Two neighbouring battery packs in a drone, standing 68 mm apart on centres, must stay down when the craft heels or turns over: about 100 N upward, shared by two foam pads of 40 x 36 mm. The pads are glued under this part, 75 mm to each side of its middle, and lie over the gap between the packs. It rests on two posts, 8 mm across flats with M5 threads, 212 mm apart, and is released by hand with thumb screws whose collars are 10 mm across. The packs' handles and covers come up beside it, leaving a lane 44 mm wide. Damp, salty air; 48 a year.

The part is a beam on two posts with two loads between them, so a flat strip does the job. It is laser cut from 4.76 mm 6061-T6 and anodised against the salt air.

Each pad pushes up with 50 N, 31 mm from its post, which makes 1.55 N m between the pads. A strip 12 mm wide has a section modulus of 45 mm³ there, so the stress is 34 MPa. That leaves ample room for the foam's own squeeze.

Only over the pads does the strip widen, to their full 40 x 36 mm, so the foam is backed everywhere and still clears the lane by 2 mm a side. Radii of 3 mm blend the steps.

The ends are round, 12 mm across, and carry the 10 mm collars. Their 5.5 mm holes give the M5 thumb screws 0.5 mm of play, so both find their posts easily. Tumbling takes off the sharp edges, since it is handled at every pack change.

The part in CadQuery (millimetres):

```python
"""Hold-down bar."""

import cadquery as cq

CLEAR = {2.5: 2.9, 3: 3.4, 4: 4.5, 5: 5.5, 6: 6.6}
PLATE_T = 4.76
RIB_YS = (-70, 142)
HOLD_W = 12
HOLD_PAD, HOLD_PAD_PITCH = (40, 36, 10), 150  # squeezed by 2.9, so a pack may be 1.5 higher or lower

hole_pitch = RIB_YS[1] - RIB_YS[0]

pads = (
    cq.Workplane("XY")
    .pushPoints([(0, -HOLD_PAD_PITCH / 2), (0, HOLD_PAD_PITCH / 2)])
    .rect(*HOLD_PAD[:2])
    .extrude(PLATE_T)
    .edges("|Z")
    .fillet(3)
)

bar = (
    cq.Workplane("XY")
    .slot2D(hole_pitch + HOLD_W, HOLD_W, 90)
    .extrude(PLATE_T)
    .union(pads)
)

# inside corners where the pads meet the bar
bar = (
    bar.edges("|Z")
    .filter(
        lambda e: abs(abs(e.Center().x) - HOLD_W / 2) < 0.01
        and abs(e.Center().y) < (HOLD_PAD_PITCH + HOLD_PAD[1]) / 2 + 0.01
    )
    .fillet(3)
)

bar = (
    bar.faces(">Z")
    .workplane(origin=(0, 0, PLATE_T))
    .pushPoints([(0, -hole_pitch / 2), (0, hole_pitch / 2)])
    .hole(CLEAR[5])
)

result = bar
```
